One of these rings closes each end of a servo rotor, as an end stop for its magnets and a place for balancing weights. It is pressed on a 14.03 mm shaft against the core's end face, where the magnets lie between 12.95 and 15.95 mm from the axis; behind the rear ring the shaft steps down 4 mm from the core, and the resin round that ring leaves a hole of 29.8 mm. Each end must accept 4 g mm of correction in any direction, the rotor reaches 6,000 rpm, the ring must not short the magnets' field, and the need is 40,000 a year.

Steel against the magnets' ends would lead their field round the air gap, so the ring is brass, turned and parted from bar.

At 29 mm across it clears the resin by 0.4 mm all round and covers the inner 1.5 mm of the magnets' ends, enough to stop them. It is 3.5 mm thick, which leaves 0.5 mm before the shaft's step.

Ten holes of 2.5 mm on a 22 mm circle take the weights, so correction adds mass and makes no chips near the magnets. A hole filled with steel holds 0.13 g, or 1.5 g mm. Five neighbouring holes add up to more than 4.5 g mm in any direction. One edge of the bore is chamfered 0.3 mm to start the press fit.

CAD program (CadQuery, mm):

```python
"""Balance ring."""

import cadquery as cq

POLES = 10
CORE_BORE = 14
BALANCE_D, BALANCE_T, BALANCE_HOLE, BALANCE_CIRCLE = 29, 3.5, 2.5, 22
STEP_EDGE = 0.3

balance = (
    cq.Workplane("XY")
    .circle(BALANCE_D / 2)
    .circle(CORE_BORE / 2)
    .extrude(BALANCE_T)
    .faces("<Z")
    .edges(cq.selectors.RadiusNthSelector(0))
    .chamfer(STEP_EDGE)
    .faces(">Z")
    .workplane(origin=(0, 0, 0))
    .polarArray(BALANCE_CIRCLE / 2, 0, 360, POLES)
    .hole(BALANCE_HOLE)
)

result = balance
```
